- Passes drive from one wheel axle to the next inside a sealed, greased side bay of a pipe crawler.
- Meshes with two hardened gears of 44 teeth, module 1, 20° pressure angle, 6 mm wide. Their axes are 98 mm apart. This gear's axis lies midway, 7.02 mm above the line between them.
- Turns on a fixed 8 mm pin with a sintered bronze bush, 12 mm outside and 6.8 mm long, which must turn with the gear.
- The bay's walls are 7 mm apart.
- Worst load: 8 N m on one 44-tooth gear, all passed on to the other, in either direction. Speed is about 28 rpm.
- Needed: 1,200 a year.

The centre distance is √(49² + 7.02²) = 49.5 mm, which leaves 2 x 49.5 − 44 = 55 teeth. A width of 6 mm matches the mating gears and leaves 0.5 mm to each wall.

The tooth force is 8 N m / 22 mm = 364 N. That bends the teeth with about 364/(6 x 1 x 0.41) = 150 MPa, which is mild, but it presses the flanks with roughly 750 MPa. Soft steel would pit, so the gear is 16MnCr5, hobbed and case-hardened.

Hardening moves the bore, so it is ground to 12 mm afterwards, true for the pressed bush. A 0.4 mm chamfer at one end leads the bush in. The web stays solid.

CAD program (FreeCAD, mm):

```python
"""Idler gear."""

import FreeCAD as App
import Part
from FreeCAD import Vector
from math import acos, cos, pi, radians, sin, tan

GEAR_MODULE = 1
IDLER_TEETH = 55
GEAR_W = 6
BACKLASH = 0.1  # of a module


def joined(runs):
    """A face bounded by runs of one point (a corner), two (a line) or three (an arc), with lines between them."""
    edges = []
    for run, following in zip(runs, runs[1:] + runs[:1]):
        if len(run) == 3:
            edges.append(Part.Arc(*run).toShape())
        elif len(run) == 2:
            edges.append(Part.makeLine(*run))
        if (following[0] - run[-1]).Length > 1e-6:
            edges.append(Part.makeLine(run[-1], following[0]))
    return Part.Face(Part.Wire(edges))


def polar(r, angle):
    return Vector(r * cos(angle), r * sin(angle), 0)


def flank(module, teeth, shift=0):
    """Radius and half angle of a 20 degree involute tooth at its root, at the start and middle of its flank, and at its tip."""
    pitch_r, pressure = module * teeth / 2, radians(20)
    base_r, root_r, tip_r = pitch_r * cos(pressure), pitch_r + module * (shift - 1.25), pitch_r + module * (shift + 1)
    half = (pi / 2 + 2 * shift * tan(pressure) - BACKLASH) / teeth + tan(pressure) - pressure
    start_r = max(base_r, root_r + 0.3 * module)
    rolled = [(r, acos(min(base_r / r, 1))) for r in (root_r, start_r, (start_r + tip_r) / 2, tip_r)]
    return [(r, half - tan(angle) + angle) for r, angle in rolled]


def toothed(module, teeth):
    """A spur gear's outline, first tooth toward +x."""
    root, *side = flank(module, teeth)
    runs = []
    for k in range(teeth):
        middle = 2 * pi * k / teeth
        runs += [[polar(root[0], middle - root[1])], [polar(r, middle - half) for r, half in side]]
        runs += [[polar(r, middle + half) for r, half in side[::-1]], [polar(root[0], middle + root[1])]]
    return joined(runs)


gear = toothed(GEAR_MODULE, IDLER_TEETH).extrude(Vector(0, 0, GEAR_W))

# Bore, chamfered at its mouth
gear = gear.cut(Part.makeCylinder(12 / 2, GEAR_W))
gear = gear.cut(Part.makeCone(12 / 2, 12 / 2 + 0.4, 0.4, Vector(0, 0, GEAR_W - 0.4)))

result = gear
Part.show(result)
```
